A motor's rotor turns at 4,980 rpm and has to be balanced after its magnets are on, by taking metal away at both ends. This part supplies that metal. It fits on a round steel seat 27 ± 0.01 mm across and 3 mm long at the end of the rotor core, against a ledge. The magnets next to it reach a diameter of 36.6 mm and end 0.1 mm behind the ledge. A band is wound over them at that diameter, so the part may not stand out further. It must stay tight up to 120 °C; the shaft, pressed into the core later, swells the seat by at least 0.01 mm. Two go on each rotor, 10,000 a year.

A steel ring 0.1 mm from the magnets would lead part of their flux past the air gap, so the plate is aluminium, 6061-T6, which also drills easily. It is a plain ring, turned from tube and parted off.

It is 3 mm thick, as long as its seat, and 36.6 mm across, level with the magnets. The ring is 4.8 mm wide; a 3 mm hole drilled 2 mm deep near its middle takes off about 0.04 g at 16 mm, or 0.6 g mm.

The press fit has to survive heat, because aluminium grows more than steel. From 20 to 120 °C a 27 mm bore gains about 11.5e-6 x 27 x 100 = 0.03 mm on its seat. The bore is therefore 26.95 mm, 0.05 mm tight, and some 0.02 mm is left when hot. It is held to a JS7 band. If bore and seat both lie at the loose end of their bands, the seat's later swelling keeps the ring just tight.

A 0.5 mm lead-in starts the ring on its seat.

The part in CadQuery (millimetres):

```python
"""Balance plate."""

import cadquery as cq

LEAD_IN = 0.5
MAGNET_D = 36.6
BALANCE_T = 3
CORE_END_D = 27
PLATE_GRIP = 0.05

BALANCE_BORE = CORE_END_D - PLATE_GRIP  # pressed on cold; the shaft then swells the core, and the grip lasts on a hot rotor
BALANCE_SECTION = [
    (BALANCE_BORE / 2, LEAD_IN), (BALANCE_BORE / 2 + LEAD_IN, 0), (MAGNET_D / 2 - LEAD_IN, 0), (MAGNET_D / 2, LEAD_IN),
    (MAGNET_D / 2, BALANCE_T), (BALANCE_BORE / 2, BALANCE_T)]

result = cq.Workplane("XZ").polyline(BALANCE_SECTION).close().revolve(360, (0, 0), (0, 1))
```
